Four motor-driven fingers turn under fixed covers at the knuckles of a hand prosthesis. The covers keep the glove and the wearer's other hand out of the joints and hide the motor wires.

Knuckle centres, from the wrist's axis at the palm's rear face (x to the fingers, y to the little finger, z out of the back), with splay and roll:
- index (86.5, −27, 1.5), 0°, 4°
- middle (88, −8.5, 3.5), 1°, 0°
- ring (82.5, 10, 2.5), 3°, −2°
- little (79.5, 29, 1.5), 9°, −3°

Each finger's rounded top is 16 mm wide and rises up to 20.2 mm above its centre as it turns from 10 to 100°. Closed fingers are withdrawn forward with the covers in place. A palm-side cover begins 1.65 mm below each centre.

Two posts at (55.5, ±15.5) end at z = 15.7. Pads of the back shell come down on them to z = 16.9, and M2.5 screws pass through. 400 sets a year.

The knuckles are 18.5 to 19 mm apart and the finger tops 16 mm wide, so four separate covers would leave slivers between them. I make one row. It has four different angles and no common draw direction, and 400 a year is few, so it is sintered in PA12, then smoothed and dyed.

Each hood follows the finger's top, up to 19.2 mm wide and 21.7 mm high, with a 1.2 mm wall. That leaves about 0.4 mm at the sides and, where the turning finger stands highest, 0.3 mm above it. Neighbouring hoods merge into a common wall. Front and rear are open, so a closed finger can be drawn out forward and its wires can run back. The front edge slopes back toward the bottom and is rounded by 0.9 mm at its outside. The sides end 1.5 mm below the knuckle's centre, just above the palm-side cover.

Two flat lugs, 1.2 mm thick, fill the space between posts and pads. The M2.5 screws pass through them, so the hoods need no screws of their own.

The model, in CadQuery:

```python
"""Knuckle hoods."""

import math
import cadquery as cq

KNUCKLES = {  # centre of the knuckle, splay, roll
    "index": ((86.5, -27, 1.5), 0, 4),
    "middle": ((88, -8.5, 3.5), 1, 0),
    "ring": ((82.5, 10, 2.5), 3, -2),
    "little": ((79.5, 29, 1.5), 9, -3),
}
MOTOR_Z = 13
DIGIT_W = 16
COLLAR_R = 7
SHOULDER_Z = 9
PLATE_SCREWS = [(55.5, -15.5), (55.5, 15.5)]
PAD_Z = (16.9, 22.8)
POST_Z = 15.7
POST_D, HOOD_LUG = 7.5, (10, -5, 9)  # posts and lugs lie low, so that the back shell's front edge slides over them; a lug's reach to its hoods and its two edges there
HOOD_ROWS = [(-26.5, 8.9, 17.2), (-19, 9, 19), (-12, 9.3, 20.5), (-6, 9.6, 21.5), (0, 9.6, 21.7), (5, 9.6, 21.1), (10, 9.5, 20.1)]  # x, half width, top
HOOD_WALL, HOOD_LOW, HOOD_EDGE_R = 1.2, -1.5, 0.9
HOOD_FRONT = [(-3, -2.8), (0, HOOD_LOW), (4, 0.8), (6.8, 8), (8.6, 14), (9.3, 18.4), (8.9, 23)]  # x, z
FAR = 150
SIDES = (-1, 1)

SEATS = {
    name: cq.Location(centre)
    * cq.Location((0, 0, 0), (0, 0, 1), splay)
    * cq.Location((0, 0, 0), (1, 0, 0), roll)
    for name, (centre, splay, roll) in KNUCKLES.items()
}


def arch_section(x, half, top, low=-25, flare=DIGIT_W / 2 - COLLAR_R):
    """A hood's section, or its room's: a round back over the finger, flaring to straight sides."""
    r, drop = half - flare, MOTOR_Z - SHOULDER_Z
    touch = 2 * math.atan(flare / drop)
    back_y, back_z = r * math.cos(touch), MOTOR_Z + r * math.sin(touch)
    return (
        cq.Workplane("YZ", origin=(x, 0, top - MOTOR_Z - r))
        .moveTo(-half, low)
        .lineTo(half, low)
        .lineTo(half, SHOULDER_Z)
        .tangentArcPoint((back_y, back_z), relative=False)
        .threePointArc((0, MOTOR_Z + r), (-back_y, back_z))
        .tangentArcPoint((-half, SHOULDER_Z), relative=False)
        .close()
        .val()
    )


def hood_body(inset):
    """One knuckle hood as a solid, or the room in it."""
    sections = [arch_section(x, half - inset, top - inset) for x, half, top in HOOD_ROWS]
    body = cq.Workplane(obj=cq.Solid.makeLoft(sections))
    if inset:
        back, front = body.faces("<X").val(), body.faces(">X").val()
        return (
            body
            .union(cq.Workplane(obj=cq.Solid.extrudeLinear(back, cq.Vector(-9, 0, 0))))
            .union(cq.Workplane(obj=cq.Solid.extrudeLinear(front, cq.Vector(9, 0, 0))))
        )
    profile = (
        cq.Workplane("XZ")
        .spline(HOOD_FRONT)
        .lineTo(-40, HOOD_FRONT[-1][1])
        .lineTo(-40, HOOD_FRONT[0][1])
        .close()
        .extrude(DIGIT_W, both=True)
    )
    below = cq.Workplane("XY", origin=(0, 0, HOOD_LOW)).rect(FAR, FAR).extrude(-FAR)
    return body.intersect(profile).faces(">X").edges("not <Z").fillet(HOOD_EDGE_R).cut(below)


def rods(d, z0, z1):
    """Upright cylinders at the plate screws."""
    return cq.Workplane("XY", origin=(0, 0, z0)).pushPoints(PLATE_SCREWS).circle(d / 2).extrude(z1 - z0)


hood, room = hood_body(0).val(), hood_body(HOOD_WALL).val()
reach, inboard, outboard = HOOD_LUG

result = cq.Workplane("XY")
for seat in SEATS.values():
    result = result.union(cq.Workplane(obj=hood.moved(seat)))

for (x, y), way in zip(PLATE_SCREWS, SIDES):
    corners = [(0, -POST_D / 2), (reach, inboard), (reach, outboard), (reach / 2, outboard), (0, POST_D / 2)]
    lug = (
        cq.Workplane("XY", origin=(0, 0, POST_Z))
        .polyline([(x + along, y + way * out) for along, out in corners])
        .close()
        .extrude(PAD_Z[0] - POST_Z)
    )
    result = result.union(lug)

for seat in SEATS.values():
    result = result.cut(cq.Workplane(obj=room.moved(seat)))

result = (
    result
    .union(rods(POST_D, POST_Z, PAD_Z[0]))
    .cut(rods(POST_D - 0.4, PAD_Z[0], FAR))
    .cut(rods(POST_D + 1.5, -FAR, POST_Z))
    .cut(rods(2.9, 0, FAR))
)
```
